Two parallel brass tubes on a trumpet, each 13.5 mm outside, run side by side with their axes 27.65 mm apart. Both are held at the valves and reach far forward from there, so a tie is needed between them to keep their spacing when the player grips the instrument and works the slides inside. No load figure is set beyond that handling. The tubes are thin and must not be dented or pierced, because greased slide legs run in their bores. The tie is seen and touched. Yearly need: 4,000.

A short, stout post does this: 7 mm in diameter, with about 14 mm of metal between the tubes. It is turned from free-cutting brass rod, and a saddle is milled into each end.

The saddles have a radius of 6.8 mm against the tube's 6.75 mm, so an even 0.05 mm is left for solder and nothing has to enter the tube wall. The post is cut 15.45 mm long before saddling. That length leaves a flat rim about 0.5 mm wide at each side of the saddle instead of a feather edge, which would bend in handling. At this length the post needs no slimmer waist or spread foot, so it stays a plain cylinder. It is lacquered with the body.

The model, in FreeCAD:

```python
"""Slide brace."""

import FreeCAD as App
import Part
from FreeCAD import Vector
from math import cos, hypot, radians, sin

OUTER_D = 13.5
GAP = 0.05
LOOP_Z = 36
INLET_Z = 46
KNUCKLE_R, KNUCKLE_LEAD, KNUCKLE_TURN = 20, 10.8, 35
ELBOW_R = 8
ELBOW_LEAD = 9.5
INLET_TURN = 80


def reach(lead, radius, turn):
    """Where a knuckle's bend ends, seen from its casing's axis: along its tube, and to the side."""
    return lead * cos(radians(turn)) + radius * sin(radians(turn)), lead * sin(radians(turn)) + radius * (1 - cos(radians(turn)))


KNUCKLE_Y = reach(KNUCKLE_LEAD, KNUCKLE_R, KNUCKLE_TURN)[1]
INLET_Y = reach(ELBOW_LEAD, ELBOW_R, INLET_TURN)[1]

SLIDE_SPAN = hypot(KNUCKLE_Y + INLET_Y, INLET_Z - LOOP_Z)

# between the lower tubes of the main and third slides
brace = Part.makeCylinder(7 / 2, SLIDE_SPAN - 2 * 6.1, Vector(0, 0, 6.1))

saddles = [
    Part.makeCylinder(OUTER_D / 2 + GAP, 20, Vector(-10, 0, z), Vector(1, 0, 0))
    for z in (0, SLIDE_SPAN)
]

result = brace.cut(saddles)
Part.show(result)
```
